Mains of 100 to 240 V, at up to 12 A, has to be rectified ahead of a boost stage in a fan-cooled power module, with no more than 20 W of heat. Taking the board's top and the part's own middle as datum, it is drawn by an M3 screw, 20 mm up, against an upright heat sink with a 0.5 mm insulating pad; the board has four 1.4 mm holes at −12.5, −2.5, 5 and 12.5 mm, in a row 2.5 mm in front of the part's back. The next device begins 16.5 mm to one side, the sink ends 15.5 mm to the other, and fins overhang from 34.9 mm up. Each module has one, so 200,000 are bought a year.

Four separate diodes would need four screws and more length of sink, so a single-in-line GBJ bridge is bought. One screw presses its flat back on the pad.

The peak of 240 V mains is 340 V; a 1,000 V rating leaves room for surges. At 12 A the average current is 10.8 A, and it always crosses two junctions: 10.8 × 2 × 0.8 V = 17 W. The 25 A rating keeps the part well below its limit.

The epoxy body is 30 mm wide, 20 high and 5 thick, with a 3.5 mm hole 11 mm above its lower edge. With that hole at the sink's thread, the body stands from 9 to 29 mm above the board and clears the fins by 5.9 mm. The four leads reach 1 mm through a 1.6 mm board for soldering.

CAD program (OpenSCAD, mm):

```openscad
// Bridge rectifier.

$fn = 96;

BOARD_T = 1.6;
DEVICE_T = 5;
DEVICE_HOLE = 20;
SHOULDER = 4.3;
BRIDGE_LEADS = [for (x = [-12.5, -2.5, 5, 12.5]) [x, 0]];
LEAD_HOLE = 1.4;

width = 30;
height = 20;
under_hole = 11;

low = DEVICE_HOLE - under_hole;
eps = 0.01;

module hole() {
    translate([0, 0, DEVICE_HOLE])
        rotate([90, 0, 0])
            cylinder(r = 1.75, h = 2 * DEVICE_T, center = true);
}

module lead() {
    translate([0, 0, -(BOARD_T + 1)])
        cylinder(r = LEAD_HOLE / 2 - 0.15, h = low + BOARD_T + 1 + eps);
    // the leads' shoulders
    translate([-2.4 / 2, -0.6 / 2, low - SHOULDER])
        cube([2.4, 0.6, SHOULDER + eps]);
}

module device() {
    difference() {
        translate([-width / 2, -DEVICE_T / 2, low])
            cube([width, DEVICE_T, height]);
        hole();
    }
    for (p = BRIDGE_LEADS)
        translate(p) lead();
}

device();
```
